At the heel of a welding gun's moving arm, a link pushes with 11.2 kN at every weld, and no current may pass from arm to link. The heel is 16 mm thick with a 24 mm bore. Through it goes a hard steel sleeve, 19.97 mm outside and 19 mm long, in which the link's pin turns. The link's two straps stand 9.6 mm from the heel's middle plane, one on each side.

Two of these parts, put in from both sides, must hold the sleeve and keep it and the straps off the arm. Nothing turns on them. Up to 10 V, some heat and water. At two a gun, 600 are made a year.

The part insulates and bears load but does not slide, so a laminate will do. I turn it from phenolic laminate rod, outside and bore in one chucking to keep the thin wall even.

The barrel is 23.92 mm outside with a 20.05 mm bore. That leaves about 0.04 mm all round on both sides for glue, which holds the bush in the arm and the sleeve in the bush. Each barrel is 7.8 mm long, so two in the 16 mm heel leave 0.4 mm between them and both flanges can seat.

The load spreads over the steel sleeve: 11,200 / (20 × 2 × 7.8) = 36 MPa. Borne straight on a thinner pin, it would press harder.

A flange 30 mm across and 1.5 mm thick lies on the heel's face. It ends flush with the sleeve, 0.1 mm short of the strap, and keeps the strap from touching the arm.

The model, in FreeCAD:

```python
"""Heel bush. z = 0 is the heel's face, on which the flange lies; the barrel runs toward +z, and the heel's middle plane is at z = 8."""

import FreeCAD as App
import Part
from FreeCAD import Vector

HEEL_HALF = 8
HEEL_BORE = 24
TONGUE_HALF = 9.5
HEEL_SLEEVE_D = 20  # the sleeve spreads the pin's load over the insulating bushes

start = HEEL_HALF - TONGUE_HALF
end = 7.8
edge = 0.3
flange_r = 30 / 2
barrel_r = (HEEL_BORE - 0.08) / 2
bore_r = (HEEL_SLEEVE_D + 0.05) / 2

# Half section (radius, z), with its chamfers
points = [
    (flange_r - edge, start),
    (flange_r, start + edge),
    (flange_r, -edge),
    (flange_r - edge, 0),
    (barrel_r, 0),
    (barrel_r, end - edge),
    (barrel_r - edge, end),
    (bore_r + edge, end),
    (bore_r, end - edge),
    (bore_r, start + edge),
    (bore_r + edge, start),
]
half_section = Part.Face(Part.makePolygon([Vector(r, 0, z) for r, z in points + points[:1]]))

result = half_section.revolve(Vector(0, 0, 0), Vector(0, 0, 1), 360)
Part.show(result)
```
